When a floor robot's fan stops, or its bin is carried to the dustbin, dust must not fall back out of the inlet. A flap inside the bin prevents this.

Its hinge line is the datum:

- The inlet is a hole in the bin's front wall, 52 mm wide and 16 mm high, with its middle 11 mm below the hinge line. The wall's inner face lies 1.25 mm ahead of that line.
- Two moulded saddles hold the hinge. At the hinge they stand 56.5 mm apart and are 2.2 mm wide; 21 mm lower they stand 56 mm apart. They have seats 2.05 mm across and are entered from above through a 1.6 mm throat.
- Airflow alone opens it, right out of the stream, and no further than just past level. Suction is 2,000 Pa.
- It closes by itself, with no spring, while the bin stands upright.
- Fine dust and hair pass it constantly.
- Quantity: 60,000 a year.

No spring is allowed, so weight must shut the flap, and little of it, so that air opens it easily. I mould it in ABS, in one piece with its hinge pins.

The leaf is 1.2 mm thick, 55.6 mm wide and 21 mm deep. It overlaps the hole by 1.8 mm at each side and 2 mm below, and has at least 0.2 mm of play to each saddle.

A vane reaches 7 mm into the bin from the hinge. With the leaf hanging, the vane lies level, and its weight presses the leaf on the wall: about 0.6 g at 3.5 mm. The leaf's own 1.5 g hangs some 0.5 mm ahead of the hinge line and takes a third of that back. A pressure of some 1.5 Pa over the hole overcomes the rest, less than a thousandth of the suction.

The vane is also the stop. As the leaf swings up, the vane turns upright and meets the wall at about 94 degrees.

The pins are 1.8 mm across, so they snap through the 1.6 mm throat and turn loosely in their seats, where dust won't jam them.

CAD program (build123d, mm):

```python
"""Inlet flap. The air lifts it; the vane's weight shuts it, and the vane stops it on the wall."""

from build123d import *

DRAFT = 0.6
FLAP_W = 55.6
FLAP_H = 21
FLAP_T = 1.2
FLAP_PIN_D = 1.8


def rise(sketch, z0, z1, draft=DRAFT):
    """A flat sketch extruded from z0 up or down to z1, narrowing by its draft."""
    solid = Solid.extrude(sketch.face().moved(Pos(0, 0, z0)), (0, 0, z1 - z0))
    walls = [f for f in solid.faces() if abs(f.normal_at().Z) < 0.01]
    return solid.draft(walls, Plane((0, 0, z0), z_dir=(0, 0, z1 - z0)), draft) if draft else solid


def polygon(points, r=0):
    with BuildSketch() as sketch:
        Polygon(*points, align=None)
        if r:
            fillet(sketch.vertices(), r)
    return sketch.sketch


def slab(x0, x1, y0, y1, z0, z1, draft=DRAFT, r=0):
    """A rib, pad or pocket that starts on z0."""
    (x0, x1), (y0, y1) = sorted((x0, x1)), sorted((y0, y1))
    return rise(polygon([(x0, y0), (x1, y0), (x1, y1), (x0, y1)], r), z0, z1, draft)


def box(x0, x1, y0, y1, z0, z1, r=0):
    return slab(x0, x1, y0, y1, z0, z1, 0, r)


def rod(x, y, d, z0, z1):
    return Solid.make_cylinder(d / 2, abs(z1 - z0), Plane((x, y, min(z0, z1))))


def along_x(solid):
    """What was drawn with x, y, z for y, z, x."""
    return solid.moved(Plane.YZ.location)


def along_y(solid):
    """What was drawn with x, y, z for x, z, -y."""
    return solid.moved(Plane.XZ.location)


half = FLAP_W / 2
with BuildPart() as flap:
    add([box(-half, half, -FLAP_T, 0, -FLAP_H, 0), along_y(slab(-half, half, -0.8, 0.8, 0, -7))])
    add([along_x(rod(0, 0, 2 * FLAP_T, -half, half)), along_x(rod(0, 0, FLAP_PIN_D, -half - 2.7, half + 2.7))])

result = flap.part
```
